Nine flat pushers, one above another, drive a tomato through ten level blades and out behind them. That makes 72,000 a year. Datum: carriage coordinates, x rearward, board centreline y = 0; mm.

- Two M5 screws pass through the stack at (−43, −5.5) and (−90, −33), with 12 mm spacers between the pushers.
- Blades: 7 wide, 0.3 thick, 6.35 apart, at 30° to x. Their centreline passes through (−41, 10) at the end of the stroke and (−223, 10) at the start. They run free from 112 on the near side (−y) of that point to 109 on the far side.
- Handle: its head stands behind x = −35, from y = 6 to −13, and behind a slanting face from there to (−49, −21).

The fruit, up to 65 across, must sit steadily and be pushed clear of the blades. The nine share 150 N. Acid juice, daily washing.

Each pusher has to pass through a 6.05 mm gap, so a flat plate is the natural shape. At 1.5 mm thick it leaves about 2.3 mm to the blade on each side, and its 17 N share acts in its own plane, where it is stiff. It is pierced and blanked from 5052 aluminium in one stroke, then tumbled and anodised.

The pocket has a 39 mm radius, a little more than the largest fruit's, and opens forward between two arms. At the end of the stroke its edge stands 1.1 mm behind the blades' backs, so the slices are pushed right out.

The far arm reaches to x = −145. Even at the start of the stroke its tip is still between the blades, so the stack has to find its gaps again only after washing. The near arm keeps the fruit from rolling away.

The rear edge passes 1.5 mm from the handle's head. The 5.3 mm holes fit the screws closely, to keep all nine plates in line.

The part in OpenSCAD (millimetres):

```openscad
// Pusher plate.

$fn = 96;

PLATE_T = 1.5;
SPACER_BORE = 5.3;
STACKS = [[-43, -5.5], [-90, -33]];
POCKET_R = 39;  // cradles the tomato, and ends the stroke 1 mm past the blades' backs
PLATE_SHAPE = [[-36.5, -9.5, 6.5], [-36.5, 10, 3], [-83, 55, 5], [-145, 55, 1.2], [-145, 51, 1.2], [-33, 10.5, POCKET_R],
               [-134, -36.5, 1.2], [-134, -40, 1.2], [-89, -40, 6.5]];  // the far arm passes inside the block that holds the blades' far ends, and its tip stays between the blades
eps = 0.01;

function unit(v) = v / norm(v);
function xy(p) = [p[0], p[1]];

// The points of the arc that rounds a corner between its two neighbours.
function corner_arc(before, corner, after, radius) =
    let (
        back = unit(before - corner),
        ahead = unit(after - corner),
        half = acos(back * ahead) / 2,
        inward = unit(back + ahead),
        centre = corner + inward * radius / sin(half),
        middle = atan2(-inward[1], -inward[0]),
        sweep = sign(cross(ahead, back)) * (180 - 2 * half),
        steps = ceil(max($fn, 8 * radius) * abs(sweep) / 360)
    )
    [for (i = [0 : steps])
        let (a = middle + sweep * (i / steps - 0.5))
        centre + radius * [cos(a), sin(a)]];

// A closed outline from corners [x, y, radius].
module outline(corners) {
    n = len(corners);
    polygon([
        for (i = [0 : n - 1])
            each corner_arc(xy(corners[(i + n - 1) % n]), xy(corners[i]),
                            xy(corners[(i + 1) % n]), corners[i][2])
    ]);
}

module plate() {
    difference() {
        linear_extrude(PLATE_T)
            outline(PLATE_SHAPE);
        for (p = STACKS)
            translate([p[0], p[1], -eps])
                cylinder(d = SPACER_BORE, h = PLATE_T + 2 * eps);
    }
}

plate();
```
